This is the vessel of an engraved, silver-surfaced teapot: it holds at least 0.8 litre of tea at up to 100 °C and may weigh 500 g. Heights are from the table. A foot ring of 71 mm bore takes the underside at 3.5 mm; a mouth collar rests on the neck's top edge at 114.5 mm, with a spigot 71.6 mm across and 3.5 mm long. On one side a spout root 30 mm wide covers the wall from about 25 to 62 mm; leaves of 4 mm must stay behind it, and its outlet has 58 mm². Two lugs, 9 mm wide and 2.5 mm thick, stand on the shoulder in the spout's plane, inner faces 47.5 mm from the axis and feet between 101 and 104 mm, each pulling up with 25 N. The body must stay within 70 mm of the axis and carry floral relief at least 0.2 mm deep. 300 a year.

The neck is much narrower than the belly, so I spin the body from nickel silver sheet on a split mandrel; 300 a year would not repay large press dies. Nickel silver keeps useful strength after the neighbours are brazed on.

With a 120 mm belly the volume is about 0.9 litre. The sheet is 1.2 mm: over some 44,000 mm² that is about 460 g before engraving, while 1.5 mm would pass 500 g. The heel radius is 3.6 mm, three thicknesses, which spins easily. The neck is 72 mm inside, leaving the collar's spigot 0.4 mm of play.

Behind the spout are 19 holes of 3 mm, centred 39 mm up. They open 134 mm², over twice the outlet.

The relief is milled 0.25 mm deep on average, in eight mirrored panels. Plain patches stay under the spout and lugs, so the braze meets a smooth surface.

The model, in build123d:

```python
"""Body."""

from copy import deepcopy
from functools import cache
from math import copysign, cos, pi, sin
from build123d import *
from build123d import SkipClean

SHEET = 1.2  # body, spout and lid
BODY_R, BLEND_R = 60, 24
BOTTOM_Z, HEEL_R = 3.5, 3.6
NECK_R, NECK_TOP, NECK_FILLET = 37.2, 114.5, 2.4
FLANK = [(38.5, BOTTOM_Z), (47, 22.5), (54, 42.5), (BODY_R, 66), (BODY_R, 77),  # radius, height
         (57.5, 88), (52.5, 98), (45.5, 106.5), (NECK_R, 113)]
STRAINER_D, STRAINER_PITCH, STRAINER_Z = 3, 5, 39
SPOUT = [((-39, 27), (-53, 62), 30), ((-50, 25), (-56, 61.5), 30), ((-62, 23.5), (-59, 61.5), 30), ((-74, 28), (-62, 62), 28),
         ((-81, 41), (-65, 64.5), 25), ((-84, 56), (-67.5, 69), 20), ((-84.5, 70), (-69.5, 77), 16.5), ((-84.5, 83), (-70, 86), 14.5),
         ((-85.5, 94), (-71, 96), 13), ((-87.5, 103), (-74.5, 106), 12), ((-92, 111), (-80, 114), 11), ((-97.5, 118), (-87, 121), 10)]
STEM_W, VOLUTE_R = 1.2, 1.5
RELIEF = 0.25
LEAF = [(0, 0), (0.3, 0.23), (0.6, 0.33), (0.56, 0.17), (0.85, 0.22), (0.77, 0.1), (1, 0)]  # half a leaf of length 1
LEAFLET, LEAF_BOW = [(0, 0), (0.35, 0.25), (0.78, 0.32), (0.68, 0.14), (1, 0)], 0.7
PANELS, PANEL_BEADS = 8, 14  # each panel is the mirror image of its neighbours
HALF_PANEL = 180 / PANELS
QUARTERS = [(), ("shoulder",), (), ("shoulder", "side")]  # where each pair of panels has a plain land, from the front round to the right
SIDE, SHOULDER = Plane.XZ, Plane((0, 0, BODY_R), (1, 0, 0), (0, -1, 1))  # a panel is drawn on these two planes
FIELD, SPOUT_LAND, LUG_LAND = (22.5, 97), (24, 63), (100.8, 105.5)  # heights
BANDS = {"side": (SIDE, (19.3, 21.7), (6.5, 18.5)), "shoulder": (SHOULDER, (98, 100.7), (110, 101.5))}  # heights of beads, of petals
PETAL = [[(0.98, -0.02), (0.65, 0.55), (-0.03, 0.99)],  # rim of a petal 2 wide and 1 high
         [(0.52, 0.68), (0.75, 0.87), (1.03, 0.99)]]  # and of the one behind it
FLOWERS = [(31.5, 3, 8), (63.5, 5, 11), (90.5, 3, 7)]  # height, radius of the heart, of the petals
FIELD_STEMS = [
    ((-15, 77), 70, [(11, -190), (8, -135), (4.5, -180)]), ((-7, 84), 0, [(7, 125), (3.5, 200)]), ((6, 74), -60, [(9, 210), (5, 195)]),
    ((15, 87), -140, [(7, -125), (4, -155)]), ((-15, 55), -95, [(11, 175), (8, 150), (5, 175)]), ((7, 52), 90, [(6.5, -225), (3.5, -195)]),
    ((-5, 44), 0, [(11, -65), (9, -180), (5.5, -215)]), ((17, 46), -155, [(20, 50), (6, 145), (4, 145)])]
FIELD_LEAVES = [
    (-15, 76, -8, 77, 1), (-11, 82, -4, 77, 1), (-4, 84, 0, 76, 1), (4, 80, 0, 72, 1), (6, 70, -2, 69, 1), (1, 64, -5, 70, 1), (-8, 67, -5, 74, 1),
    (-8, 66, -15, 73, -1), (-6, 64, -12, 62, 0), (-14, 78, -17, 85, -1), (-11, 82, -13, 91, -1), (-9, 83, -7, 90, 0), (-3, 84, 4, 87, 0),
    (2, 82, 10, 83, -1), (5, 77, 13, 76, -1), (6, 73, 8, 66, 1), (-3, 85, -3, 93, -1), (-7, 96, -14, 93, 0), (4, 88, 1, 96, -1), (14, 86, 9, 92, 0),
    (8, 86, 7, 94, 1), (19, 85, 14, 92, 1), (21, 84, 19, 92, 0), (12, 95, 20, 95, -1), (22, 81, 13, 83, -1), (10, 70, 16, 76, -1),
    (18, 70, 18, 79, -1), (9, 71, 15, 64, 1), (22, 72, 17, 65, -1), (23, 69, 21, 60, 0), (-22, 73, -16, 79, 1), (-19, 85, -19, 78, 0),
    (-15, 53, -8, 52, -1), (-12, 47, -4, 49, -1), (-7, 44, -1, 48, -1), (0, 44, 1, 51, -1), (5, 48, 1, 55, -1), (6, 56, -2, 56, -1),
    (2, 60, -5, 54, -1), (-12, 47, -14, 41, 1), (-10, 45, -9, 38, 1), (-8, 44, -3, 38, 1), (1, 44, 8, 43, 0), (2, 45, 11, 48, 1), (6, 50, 12, 54, 0),
    (-6, 60, -14, 58, 0), (-8, 57, -13, 54, 0), (5, 58, 3, 65, -1), (8, 56, 8, 65, 0), (11, 58, 13, 65, -1), (14, 58, 19, 64, -1),
    (10, 57, 16, 54, 1), (19, 57, 16, 49, 1), (-2, 43, 0, 36, 1), (4, 39, 0, 32, 1), (6, 32, -3, 30, 1), (-2, 26, -7, 32, 1), (-10, 28, -6, 36, 1),
    (-11, 34, -13, 41, -1), (-3, 25, -11, 24, 0), (3, 27, -2, 23, 1), (6, 30, 5, 23, 0), (7, 27, 10, 23, -1), (11, 25, 17, 24, -1),
    (11, 42, 4, 40, 0), (15, 45, 9, 45, 0), (14, 45, 14, 37, -1), (10, 41, 12, 34, -1), (7, 36, 11, 31, -1), (6, 30, 15, 30, -1),
    (19, 48, 18, 41, 0), (19, 42, 17, 34, 1), (-18, 36, -15, 42, 1), (-19, 41, -17, 48, -1), (-19, 56, -17, 49, 0), (-23, 84, -23, 76, 0),
    (-22, 54, -21, 47, 0), (-20, 38, -21, 46, 0), (-9, 71, -13, 76, -1), (-16, 26, -11, 23, -1)]


def turned(section):
    with BuildPart() as piece:
        with BuildSketch(Plane.XZ):
            add(section)
        revolve(axis=Axis.Z)
    return piece.part


@cache
def body_line(under=0):
    """The body's outline, so far under its surface."""
    with BuildLine() as line:
        FilletPolyline((0, BOTTOM_Z), *FLANK, (NECK_R, NECK_TOP), radius=[HEEL_R, *[BLEND_R] * len(FLANK[1:-1]), NECK_FILLET])
    return line.wire().offset_2d(under, side=Side.LEFT, closed=False) if under else line.wire()


@cache
def radius(z):
    return body_line().closest_points(Edge.make_line((0, z), (2 * BODY_R, z)))[0].X


@cache
def body_section(under=0):
    with BuildSketch() as section:
        with BuildLine():
            add(body_line(under))
            Polyline((NECK_R - under, NECK_TOP), (0, NECK_TOP), (0, BOTTOM_Z + under))
        make_face()
    return section.sketch


def leaf(x, y, tip_x, tip_y, bow=0):
    """A toothed leaf, and its midrib."""
    root, run = Vector(x, y), Vector(tip_x - x, tip_y - y)
    half = LEAF if run.length > 7 else LEAFLET

    def at(u, v=0):
        return root + run * u + run.rotate(Axis.Z, 90) * (v + LEAF_BOW * bow * u * (1 - u))

    with BuildSketch() as blade:
        Polygon([at(u, -v) for u, v in half] + [at(u, v) for u, v in half[-2:0:-1]], align=None)
    return blade.face(), Edge.make_spline([at(0.05), at(0.45), at(0.85)])


def arcs(start, heading, turns, flat=0):
    """Tangent arcs, with or without a flat between them."""
    with BuildLine() as line:
        end = JernArc(start, Vector(1, 0).rotate(Axis.Z, heading), *turns[0])
        for turn in turns[1:]:
            if flat:
                end = Line(end @ 1, end @ 1 + (end % 1) * flat)
            end = JernArc(end @ 1, end % 1, *turn)
    return line.wire()


def stem(start, heading, turns):
    """A scroll that ends in a volute."""
    line = arcs(start, heading, turns)
    with BuildSketch() as scroll:
        SlotArc(line, STEM_W)
        with Locations(line @ 1 + (line % 1).rotate(Axis.Z, copysign(90, turns[-1][1])) * STEM_W / 2):
            Circle(VOLUTE_R)
    return scroll.face()


def flower(x, y, heart_r, petal_r):
    """Half a flower: its heart, its petals from the top round to the right, and the rings on the heart."""
    rings = [Wire.make_circle(r, Plane((x, y + (r - heart_r) / 2, 0))) for r in (heart_r, heart_r / 2)]
    ways = [(sin(k * pi / 4), cos(k * pi / 4)) for k in range(5)]
    return Face(rings[0]), [(x + u * (heart_r - 1), y + v * (heart_r - 1), x + u * petal_r, y + v * petal_r) for u, v in ways], rings


def ground(region, ribs, leaves=(), lines=()):
    """The faces of a region that are sunk round ribs and leaves, the border lines, and the veins."""
    blades = [leaf(*row) for row in leaves]
    with BuildSketch() as sunk:
        add(region)
        add([*ribs, *(face for face, _ in blades)], mode=Mode.SUBTRACT)
    return [face for face in sunk.faces() if face.area > 0.5], list(lines), [vein for _, vein in blades]


def spot(plane, angle, z):
    """A point of the body, so many degrees from the middle of a panel, as seen on the plane."""
    return tuple(plane.to_local_coords(Vector(0, -radius(z), z).rotate(Axis.Z, angle)))[:2]


def ring(plane, z):
    """A level line across a panel, with some to spare at both sides."""
    return Edge.make_spline([Vector(spot(plane, k * HALF_PANEL, z)) for k in (-1.3, 0, 1.3)])


def strip(plane, heights):
    low, high = (ring(plane, z) for z in heights)
    with BuildSketch() as region:
        with BuildLine():
            add([low, high])
            Line(low @ 0, high @ 0)
            Line(low @ 1, high @ 1)
        make_face()
    return region.sketch


def bead_band(plane, heights):
    with BuildSketch() as beads:
        with Locations([spot(plane, HALF_PANEL * ((2 * k + 1) / PANEL_BEADS - 1), sum(heights) / 2) for k in range(PANEL_BEADS)]):
            Circle(0.46 * (heights[1] - heights[0]))
    return ground(strip(plane, heights), beads.faces(), lines=[ring(plane, z) for z in heights])


def petal_band(plane, heights, lands):
    """Two lotus petals a panel, each round three leaves, and the tips of a second row between them."""
    def at(u, v):
        return spot(plane, u * HALF_PANEL / 2, heights[0] + v * (heights[1] - heights[0]))

    ribs, leaves = [], [(*at(u, 0.2), *at(u, 0.85)) for u in (-1.98, -1, 0, 1, 1.98)]
    for u, way in ((-1, -1), (-1, 1), (1, -1), (1, 1)):
        ribs += [SlotArc(ThreePointArc([at(u + way * a, v) for a, v in arc]), STEM_W) for arc in PETAL]
        leaves.append((*at(u + 0.15 * way, -0.02), *at(u + 0.6 * way, 0.38)))
    return ground(strip(plane, heights), ribs + lands, leaves, [ring(plane, heights[0] + copysign(0.7, heights[0] - heights[1]))])


def field(lands):
    hearts, petals, rings = zip(*(flower(*spot(SIDE, -HALF_PANEL, z), *radii) for z, *radii in FLOWERS))
    return ground(strip(SIDE, FIELD), [*hearts, *(stem(*row) for row in FIELD_STEMS), *lands], sum(petals, FIELD_LEAVES), sum(rings, []))


def land(zone):
    """The plain patch on which the spout or a lug is brazed."""
    with BuildSketch() as patch:
        if zone == "side":
            with Locations(spot(SIDE, -HALF_PANEL, sum(SPOUT_LAND) / 2)):
                Ellipse(SPOUT[0][2] / 2 + 1, (SPOUT_LAND[1] - SPOUT_LAND[0]) / 2, rotation=12)
        else:
            Polygon([spot(SHOULDER, way * 7 - HALF_PANEL, z) for way in (1, -1) for z in LUG_LAND[::way]], align=None)
    return patch.face()


def panel_ground(zone, has_land):
    """The ornament of a panel's side or shoulder."""
    (plane, beads, petals), plain = BANDS[zone], [land(zone)] * has_land
    parts = [field(plain), petal_band(plane, petals, [])] if zone == "side" else [petal_band(plane, petals, plain)]
    return [sum(lists, []) for lists in zip(bead_band(plane, beads), *parts)]


def chips(plane, faces, floor):
    """All that lies over the ground: its faces, drawn on a plane inside the piece, from the floor outward."""
    with SkipClean():
        return Part([Solid.extrude(plane * face, plane.z_dir * 1.2 * BODY_R) for face in faces]).cut(floor)


@cache
def panel_chips(zone, has_land):
    return chips(BANDS[zone][0], panel_ground(zone, has_land)[0], turned(body_section(RELIEF)))


def strainer():
    """The plane of the strainer, and its holes on it."""
    plane = Plane((-radius(STRAINER_Z), 0, STRAINER_Z), (0, -1, 0), (-2, 0, radius(STRAINER_Z - 1) - radius(STRAINER_Z + 1)))
    return plane, [(i * STRAINER_PITCH * cos(pi / 6), (j + i / 2) * STRAINER_PITCH) for i in range(-2, 3) for j in range(-2, 3) if abs(i + j) < 3]


@cache
def quarter(lands):
    """Two panels of the body, drawn to the right and left of the front."""
    with BuildPart() as blank:
        with BuildSketch(Plane.XZ.rotated((0, 0, -90 - HALF_PANEL))):
            add(body_section())
            add(body_section(SHEET), mode=Mode.SUBTRACT)
        revolve(axis=Axis.Z, revolution_arc=2 * HALF_PANEL)
        if "side" in lands:
            plane, holes = strainer()
            with BuildSketch(Rot(Z=90 - HALF_PANEL) * plane.location):
                with Locations(holes):
                    Circle(STRAINER_D / 2)
            extrude(amount=3 * SHEET, both=True, mode=Mode.SUBTRACT)
    side, shoulder = [panel_chips(zone, zone in lands) for zone in BANDS]
    with SkipClean():
        right = blank.part.cut(shoulder).cut(side).rotate(Axis.Z, HALF_PANEL)
    return right, right.mirror(Plane.YZ)


def make_body():
    first, *others = [Rot(Z=90 * k) * deepcopy(panel) for k, lands in enumerate(QUARTERS) for panel in quarter(lands)]
    with SkipClean():
        return first.fuse(*others, glue=True)


result = make_body()
```
